The dust bin of a cleaning robot has a hinged lid and a folding handle, and each turns on two short pins. One pin should do for all four places.
- Lid: a 3.2 mm ear with a 1.98 mm hole, a 0.2 mm gap, then a knuckle 5 mm deep with a 2.2 mm hole.
- Handle: a 3.8 mm arm with a 1.98 mm hole, a 0.2 mm gap, then a 2 mm lug with a 2.2 mm hole. The lid passes 0.3 mm behind the lug, so nothing may stand out there.
- Outside the handle's arm there is about 1.3 mm of room.
- A pull of 20 N on the handle is shared by two pins.
- The bin is rinsed under the tap.
- 240,000 a year.

The handle sets the length: 3.8 + 0.2 + 2 = 6 mm, which ends level with the lug's inner face. In the lid's hinge the same pin still reaches 2.6 mm into the knuckle, so one length serves all four places.

The shank is 2 mm across. It is tight in the 1.98 mm hole and free in the 2.2 mm one, so it always turns in the same member. A knurl under the head helps it to hold in the plastic. The handle's load bends it little: 10 N x 1.2 mm on 0.785 mm³ is 15 N/mm².

The head, 3.2 mm across and 0.8 high, tells the fitter when the pin is home, and leaves about 0.5 mm of the room outside. The other end is chamfered to find the second hole.

Rinsing rules out bare carbon steel, so the pin is stainless 304. At 240,000 a year it is headed from wire.

The model, in build123d:

```python
"""Bin pin."""

from build123d import *

GEAR_PIN = 2
BIN_PIN = 6


def outline(*corners):
    """A polygon; a third number rounds that corner."""
    if sum(a[0] * b[1] - a[1] * b[0] for a, b in zip(corners, corners[1:] + corners[:1])) < 0:
        corners = corners[::-1]
    with BuildSketch() as s:
        with BuildLine():
            Polyline(*[c[:2] for c in corners], close=True)
        make_face()
        for x, y, r in [c for c in corners if len(c) == 3]:
            fillet(s.vertices().sort_by_distance((x, y, 0))[0], r)
    return s.sketch


def spun(*profile):
    """The profile (r, z) revolved about z, with its seam on +y."""
    return Solid.revolve(Plane.YZ * outline(*profile).face(), 360, Axis.Z)


def turned(*profile, mode=Mode.ADD):
    add(spun(*profile), mode=mode)


def hinge_pin(d, length):
    """The profile of a headed pin, with z = 0 under its head; the knurl there is not drawn."""
    return ((0, -0.3 * d - 0.2), (0.8 * d, -0.3 * d - 0.2), (0.8 * d, 0), (d / 2, 0), (d / 2, length - 0.3), (d / 2 - 0.2, length), (0, length))


with BuildPart() as p:
    turned(*hinge_pin(GEAR_PIN, BIN_PIN))

result = p.part
```
